Three motor wires of 1.6 mm diameter run side by side along the flat top of a quadcopter's arm, 1.8 mm apart between centres, and need protection from branches and from the propeller. Measured inward from the motor's axis, the arm's top is free from 20 to 79 mm. It is about 9 mm wide at its narrowest and has an open channel 5.6 mm wide along its middle. Beneath the cover the wires' centres rise from 1.3 to 2.9 mm above the arm toward the frame. The cover carries no load but knocks and wind, must come off by hand when an arm is changed, and is needed 8,000 times a year.

The section is the same from end to end, so the cover is a polycarbonate channel, extruded and sawn to 57 mm. Polycarbonate takes knocks without cracking.

It is 9 mm wide, like the arm at its narrowest place, and 5 mm high with 1 mm walls. The room inside is 4 mm high at its top face, where the highest wire reaches 2.9 + 0.8 = 3.7 mm.

Bare 1 mm wall edges would give tape little to hold, so the feet turn inward to 1.6 mm. They land on the solid strips beside the arm's channel. The 5.8 mm between them passes the 5.2 mm row of wires with 0.3 mm each side. Tape holds the cover and peels off for a repair. The upper corners are broken by 0.4 mm.

The model, in build123d:

```python
"""Wire cover. A channel whose inturned lips are taped to the arm.

x = 0 is the end toward the frame, 78 mm inward from the motor's axis, and x runs toward the motor; z = 0 is the arm's top.
"""

import math
from build123d import *

COVER_L = 57
COVER_W = 9
COVER_H = 5
COVER_WALL = 1
COVER_LIP = 1.6


def outline(corners):
    """A face inside corners (x, y) or (x, y, radius)."""
    spots, edges, ends = [Vector(c[0], c[1]) for c in corners], [], []
    for k, (spot, corner) in enumerate(zip(spots, corners)):
        back, on = (spots[k - 1] - spot).normalized(), (spots[(k + 1) % len(spots)] - spot).normalized()
        half, radius = math.radians(back.get_angle(on)) / 2, corner[2] if len(corner) > 2 else 0
        ends.append((spot + back * radius / math.tan(half), spot + (back + on).normalized() * radius * (1 / math.sin(half) - 1), spot + on * radius / math.tan(half)))
    for k, (start, middle, end) in enumerate(ends):
        assert (start - ends[k - 1][2]).dot(spots[k] - spots[k - 1]) > 0, f"the radius at {corners[k]} is too large"
        edges.append(Edge.make_line(ends[k - 1][2], start))
        if (end - start).length > 1e-6:
            edges.append(Edge.make_three_point_arc(start, middle, end))
    face = Face(Wire(edges))
    return face if face.normal_at().Z > 0 else -face


COVER_SECTION = [(side * y, z) for side, order in ((1, 1), (-1, -1)) for y, z in [
    (COVER_W / 2 - 0.4, COVER_H), (COVER_W / 2, COVER_H - 0.4), (COVER_W / 2, 0), (COVER_W / 2 - COVER_LIP, 0),
    (COVER_W / 2 - COVER_LIP, COVER_WALL), (COVER_W / 2 - COVER_WALL, COVER_WALL), (COVER_W / 2 - COVER_WALL, COVER_H - COVER_WALL)][::order]]

with BuildPart() as cover:
    with BuildSketch(Plane.YZ):
        add(outline(COVER_SECTION))
    extrude(amount=COVER_L)

result = cover.part
```
